At the front end of a slide's aluminium base, this block supports the free end of a 1 m steel ball screw and takes the blow when the carriage overruns. Measured from the middle of its front face, with z from the machine bed, it stands on a seat at z 20 between shoulders 112 mm apart, over M6 threads at x ±46, y 8 and 32; a 6002 bearing (15 x 32 x 9) runs at z 41 and is fitted from the front; two posts with M6 studs 11 mm long stand on the rear at x ±25, z 78 and bring 6.6 kN together toward the front; and a clamp for the dust strip is held by two M5 at x ±28.5, y 5 on a top at z 91. An end plate lies against the front, the rails begin at y 46, the opening above is 80 mm wide, and 800 are made a year.

The blow sets the proportions. 6.6 kN acts 58 mm above the seat and tips the block about its front edge, which puts 5.6 kN on each rear M6. A block 40 mm long covers those screws, 32 mm back, and still leaves 6 mm to the rails. The end plate in front helps to hold it against sliding.

The bearing must float, since over 20 K an aluminium base outgrows a steel screw by about 0.2 mm per metre. Its 32 mm bore is 20 mm deep and leaves 1 mm behind the bearing. A 26 mm hole goes on through, so the shoulder could touch only the outer ring.

Above feet 10 mm thick rises a tower 70 mm wide, which passes the opening with 5 mm each side. The feet fit between the shoulders with 0.03 mm a side, so the bore needs no dowels to line up. Outline and bore are milled from 6061-T6 in one set-up, which keeps the axis true to the feet.

The part in OpenSCAD (millimetres):

```openscad
// Support block. The far bearing floats in its bore. It takes the front buffers' load, and the front strip clamp is screwed to its top.

$fn = 96;
eps = 0.01;

DRILL_POINT = 140;
MOUTH = 0.3;  // chamfer of tapped holes
LEAD_IN = 0.5;  // chamfer of the bearing bore's mouth and of the rear face's edges
STOCK = 0.5;  // clearance holes are cut this much past their depth, so that they break through cleanly
HEIGHT = 91;
END_PLATE_T = 12;
BASE_Y = END_PLATE_T;
AXIS_Z = 41;
RAIL_X = 46;
RAIL_W = 20;
SEAT_Z = 20;
SHOULDER_X = RAIL_X + RAIL_W / 2;
CLAMP_SCREW_X = 28.5;
CLAMP_Y = 17;
BEARING_D = 32;
ABUTMENT_D = 26;  // shoulders this wide touch the outer rings only
TOWER_X = 35;
TOWER_R = 2;
FOOT_T = 10;
FOOT_R = 5.5;
FOOT_EDGE_R = 1;
SUPPORT_T = 40;
SUPPORT_SCREW_Y = [8, 32];
SUPPORT_SEAT = 20;
SUPPORT_X = SHOULDER_X - 0.03;  // the support block's feet fit between the rails' shoulders
BUFFER_X = 25;
BUFFER_Z = 78;

function arc(x, z, r, from, to, steps = $fn / 4) =
    [for (i = [0:steps]) let (a = from + (to - from) * i / steps) [x + r * cos(a), z + r * sin(a)]];

function flipped(corners) = [for (i = [len(corners) - 1:-1:0]) [-corners[i][0], corners[i][1]]];

// A symmetric outline from its right half.
function both(half) = concat(half, flipped(half));

// The block's outline in x and z, moved inwards by inset.
function support_outline(inset = 0) = both(concat(
    arc(SUPPORT_X - FOOT_EDGE_R, SEAT_Z + FOOT_EDGE_R, FOOT_EDGE_R - inset, -90, 0),
    arc(SUPPORT_X - FOOT_EDGE_R, SEAT_Z + FOOT_T - FOOT_EDGE_R, FOOT_EDGE_R - inset, 0, 90),
    arc(TOWER_X + FOOT_R, SEAT_Z + FOOT_T + FOOT_R, FOOT_R + inset, 270, 180),
    arc(TOWER_X - TOWER_R, HEIGHT - TOWER_R, TOWER_R - inset, 0, 90)
));

function at_y(points, y) = [for (p = points) [p[0], y, p[1]]];

// The block without its holes; the rear face's edges are chamfered.
module block() {
    full = support_outline();
    n = len(full);
    polyhedron(
        points = concat(
            at_y(full, 0),
            at_y(full, SUPPORT_T - LEAD_IN),
            at_y(support_outline(LEAD_IN), SUPPORT_T)
        ),
        faces = concat(
            [[for (i = [n - 1:-1:0]) i]],
            [for (k = [0, n], i = [0:n - 1]) let (j = (i + 1) % n) [k + i, k + j, k + n + j, k + n + i]],
            [[for (i = [0:n - 1]) 2 * n + i]]
        )
    );
}

// The holes' mouths are at z = 0, and they go down from there.
module clearance_hole(d, depth) {
    translate([0, 0, -depth - STOCK])
        cylinder(d = d, h = depth + STOCK + eps);
}

// thread and drilled are the depths of the thread and of the drilled hole.
module tapped_hole(d, pitch, thread, drilled) {
    r = d / 2;
    core = (d - pitch) / 2;
    rotate_extrude()
        polygon([
            [0, eps], [r + MOUTH, eps], [r + MOUTH, 0], [r, -MOUTH], [r, -thread],
            [core, -thread], [core, -drilled], [0, -drilled - core / tan(DRILL_POINT / 2)]
        ]);
}

// A flat-bottomed bore with a lead-in.
module bore(d, depth) {
    r = d / 2;
    rotate_extrude()
        polygon([
            [0, eps], [r + LEAD_IN, eps], [r + LEAD_IN, 0], [r, -LEAD_IN], [r, -depth], [0, -depth]
        ]);
}

difference() {
    block();

    translate([0, -eps, AXIS_Z])
        rotate([-90, 0, 0])
            cylinder(d = ABUTMENT_D, h = SUPPORT_T + 2 * eps);

    // bearing 6002: 32 H7
    translate([0, 0, AXIS_Z])
        rotate([90, 0, 0])
            bore(BEARING_D, SUPPORT_SEAT);

    for (side = [-1, 1]) {
        // foot bores
        for (y = SUPPORT_SCREW_Y)
            translate([side * RAIL_X, y, SEAT_Z])
                rotate([180, 0, 0])
                    clearance_hole(6.6, FOOT_T);

        // post taps
        translate([side * BUFFER_X, SUPPORT_T, BUFFER_Z])
            rotate([-90, 0, 0])
                tapped_hole(6, 1, 13, 16);

        // clamp taps
        translate([side * CLAMP_SCREW_X, CLAMP_Y - BASE_Y, HEIGHT])
            tapped_hole(5, 0.8, 13.5, 16);
    }
}
```
